Caps of 20 x 12 mm leave the feeder lying flat, in a lane between two upright guides. Design the lane's roof, which must keep them from turning over and must lift off to clear a jam.

The guides' facing surfaces are 24 mm apart. Seen in the direction of travel, the lane first follows an arc, whose outer guide has a radius of 447.6 mm, and then runs straight for 151 mm. The roof starts 11.5 degrees before the straight, where a hold-down rail ends, and reaches to the end of the straight, where a curved strip takes over. Its underside lies 15 mm above the lane's floor.

Two cross tubes, 10 mm square, hold it from above: one 10 degrees before the straight, the other 131 mm after its start. Each is held by one screw, which runs through it and both guides. A jammed row can push up with 20 N between them. The caps rub on it, so paint is out.

Between the two tubes the roof spans about 207 mm. In 2 mm stainless steel, 20 N in the middle bends it by 1.2 mm, so the lane opens to 16.2. A cap's diagonal is 23.3 mm, and it still cannot turn over. In 1 mm sheet it would bend nearly 10 mm, and it could.

The roof is flat, so the laser cuts the whole shape, arc and straight, from 304 sheet with no fold. Caps run on the bare metal.

I make it 23.6 mm wide in the 24 mm lane: 0.2 mm of play on each side lets it lift straight out, and no cap can catch in that gap. It stops 1 mm short of the curved strip. There are no holes in it; the cross tubes are welded on top and come off with it.

The model, in OpenSCAD:

```openscad
// Lane cover. Lies between the guides, from the hold-down rail to the curved strip. With two screws out it lifts off, to clear a jam.
// The origin is on the feeder's upright axis, and z = 0 is the cover's underside, 15 above the lane's floor.

$fn = 96;

SHEET = 2;
SEAM_GAP = 0.4;
EXIT_R = 520;  // inner face of the ring that leads the caps to the lane, about the feeder's axis
EXIT_TURN = 42;
EXIT_OUT = 570;
NOSE_X = -200;
LANE_W = 24;
LANE_COVER_SWEEP = 11.5;

function polar(r, a) = [r * cos(a), r * sin(a)];

// Points of an arc about the origin, from one angle to another
function arc(r, from, to, steps = $fn / 4) =
    [for (i = [0 : steps]) polar(r, from + (to - from) * i / steps)];

GUIDE_TO = -13;
GUIDE_TAIL = 110;

// Where that ring ends and the lane's outer guide begins; x lies along the lane's straight, against the travel
GUIDE_END = polar(EXIT_R, GUIDE_TO - EXIT_TURN) + polar(GUIDE_TAIL, GUIDE_TO - 90 - EXIT_TURN);
EXIT_SWEEP = GUIDE_TO + 90 - EXIT_TURN;
EXIT_GUIDE_R = (EXIT_OUT + GUIDE_END[1]) / (1 - cos(EXIT_SWEEP));
EXIT_STRAIGHT_X = GUIDE_END[0] - EXIT_GUIDE_R * sin(EXIT_SWEEP);

width = LANE_W - SEAM_GAP;
inset = (LANE_W + width) / 2;
inner_r = EXIT_GUIDE_R - inset;
outer_r = inner_r + width;
straight = EXIT_STRAIGHT_X - NOSE_X - 1;

// Curved strip with a straight run, drawn about the centre of the exit guide's arc
module cover_profile() {
    polygon(concat(
        arc(outer_r, LANE_COVER_SWEEP - 90, -90),
        [[-straight, -outer_r], [-straight, -inner_r]],
        arc(inner_r, -90, LANE_COVER_SWEEP - 90)
    ));
}

module cover() {
    rotate([0, 0, EXIT_TURN])
        translate([EXIT_STRAIGHT_X, EXIT_GUIDE_R - EXIT_OUT, 0])
            linear_extrude(height = SHEET)
                cover_profile();
}

cover();
```
